Upper bearing bracket for a swivelling prosthetic thumb. Origin: swing axis at the wrist plate's top; x toward the little finger, y out of the palm, z up, in mm.

- Palm frame: face at y -15.2, with M2.5 clearance holes at x -1.5, z 37 and 43.5, screwed from behind.
- Bush: 5.5 outside, its flange under the bracket at z 33.75 to 34.5.
- Finger motors, 12 across, stand beside the frame screws, with axes at y -10. Their near sides are at x -5.3 and 2.1.
- Angle sensor board: underside at z 46.5, M2 screws at x 9, y 0.2 and 5.8.
- Swing stops: the thumb's carrier has flanks 5.5 each side of the axis. Its arm (top at z 33.5) must stop 10° toward the palm from -x, and again 90° further round, 10° past +y. Its tail, z 28 to 31.8, reaches 8.5 behind the axis.

Loads: 180 N sideways at the bush, any direction; 1.8 N m on the stops. 200 a year.

One milled piece of aluminium 6061 holds bush, stop and sensor, so their positions don't depend on fitting.

A 5 mm plate at z 34.5 carries the bush, with 2.1 mm of metal round it. Its neck to the frame is 6.8 mm wide, because the motors leave 7.4 mm, and it is hollowed round one of them. At the frame it rises into a block 12 mm high, which takes both M2.5 threads, the lower 6 mm deep and the upper right through its 5 mm. A sideways load of 180 N at 15.2 mm prises this narrow block over its 3.4 mm half width, about 800 N on the two screws. That is the bracket's hardest case.

One lug, 5 mm square and 6 mm deep, makes both stops. It hangs in the corner between the carrier's arm at one end of the swing and its tail at the other, and takes about 1,800 / 7 = 260 N.

A boss rises to z 46.5 with two M2 threads for the sensor board.

CAD program (OpenSCAD, mm):

```openscad
// Thumb flange. Upper bearing of the carrier. The lug under it stops the
// carrier's arm and its tail, and the boss on it carries the angle sensor.
// The brief's origin lies at (-18, 7, 206) here, and the axes run the same way

$fn = 96;
eps = 0.01;

KNUCKLE_Y = -3;
MOTOR_D = 12;
FRAME_FRONT = -8.2;
THUMB_AXIS = [-18, 7];
THUMB_SPREAD = 20;
THUMB_TURN = [-10, 80];
CARRIER_T = 11;
STOP_LUG = [5, 6];
BUSH_D = 5.5;
FLANGE_Z = 240.5;
FLANGE_T = 5;
FLANGE_H = 12;
FLANGE_X = -19.5;
FLANGE_W = 6.8;
FLANGE_SCREWS = [243, 249.5];
FLANGE_THREAD = 6;
SENSOR_AT = [-10.5, 10];
SENSOR_THREAD = 5;
SENSOR_HOLES = [[1.5, 2.8], [1.5, -2.8]];
SENSOR_BOSS = 2.3;
PITCH = [[1.6, 0.35], [2, 0.4], [2.5, 0.45], [3, 0.5], [4, 0.7]];
LEAD_IN = 0.3;

function polar(r, angle) = r * [cos(angle), sin(angle)];

// Direction of the radius at which the outline leaves round a for round b.
function leaving(a, b) =
    let (d = [b.x - a.x, b.y - a.y])
    atan2(d.y, d.x) - acos((a.z - b.z) / norm(d));

// A face of lines and arcs, anticlockwise round [x, y, radius];
// a negative radius is hollow, and a zero radius a sharp corner.
module outline(rounds) {
    n = len(rounds);
    out = [for (k = [0:n - 1]) leaving(rounds[k], rounds[(k + 1) % n])];
    polygon([
        for (k = [0:n - 1])
            let (
                c = rounds[k],
                start = out[(k + n - 1) % n],
                turn = out[k] - start,
                swept = turn - 360 * floor(turn / 360) - (c.z < 0 ? 360 : 0),
                steps = c.z == 0 ? 0 : max(1, ceil(abs(swept) / 360 * $fn))
            )
            for (i = [0:steps])
                [c.x, c.y] + polar(c.z, start + swept * i / max(steps, 1))
    ]);
}

// A hole up from z = 0, countersunk at 90 degrees to the diameter sink.
module hole(d, depth, sink = 0) {
    translate([0, 0, -eps])
        cylinder(d = d, h = depth + eps);
    if (sink > 0)
        translate([0, 0, -eps])
            cylinder(r1 = sink / 2 + eps, r2 = d / 2, h = (sink - d) / 2 + eps);
}

// A blind thread, its core drilled two pitches deeper.
module tapped(d, depth) {
    pitch = lookup(d, PITCH);
    hole(d, depth);
    hole(d - pitch, depth + 2 * pitch);
}

wide = STOP_LUG[0];
deep = STOP_LUG[1];
left = FLANGE_X - FLANGE_W / 2;
right = FLANGE_X + FLANGE_W / 2;
near = CARRIER_T / 2 + 1;
far = CARRIER_T / 2 + wide - 1;
motor = MOTOR_D / 2 + 0.4;

lug_angle = 90 - THUMB_SPREAD - THUMB_TURN[1];
lug = [
    for (p = [[far, near], [far, far], [near, far], [near, near]])
        let (q = THUMB_AXIS + polar(p.x, lug_angle) + polar(p.y, lug_angle + 90))
        [q.x, q.y, 1]
];
boss = [for (p = SENSOR_HOLES) [SENSOR_AT.x + p.x, SENSOR_AT.y - p.y, SENSOR_BOSS]];

difference() {
    union() {
        translate([0, 0, FLANGE_Z])
            linear_extrude(FLANGE_T)
                outline([
                    [left, FRAME_FRONT, 0],
                    [right, FRAME_FRONT, 0],
                    [right + motor, KNUCKLE_Y, -motor],
                    boss[0],
                    lug[1],
                    lug[2],
                    [THUMB_AXIS.x, THUMB_AXIS.y, THUMB_AXIS.x - left]
                ]);
        translate([left, FRAME_FRONT, FLANGE_Z])
            cube([FLANGE_W, FLANGE_T, FLANGE_H]);
        translate([0, 0, FLANGE_Z])
            linear_extrude(FLANGE_H)
                outline(boss);
        translate([0, 0, FLANGE_Z - deep])
            linear_extrude(deep + eps)
                outline(lug);
    }

    translate([THUMB_AXIS.x, THUMB_AXIS.y, FLANGE_Z])
        hole(BUSH_D, FLANGE_T + eps, BUSH_D + 2 * LEAD_IN);

    for (z = FLANGE_SCREWS)
        translate([FLANGE_X, FRAME_FRONT, z])
            rotate([-90, 0, 0])
                tapped(2.5, FLANGE_THREAD);

    for (p = boss)
        translate([p.x, p.y, FLANGE_Z + FLANGE_H])
            rotate([180, 0, 0])
                tapped(2, SENSOR_THREAD);
}
```
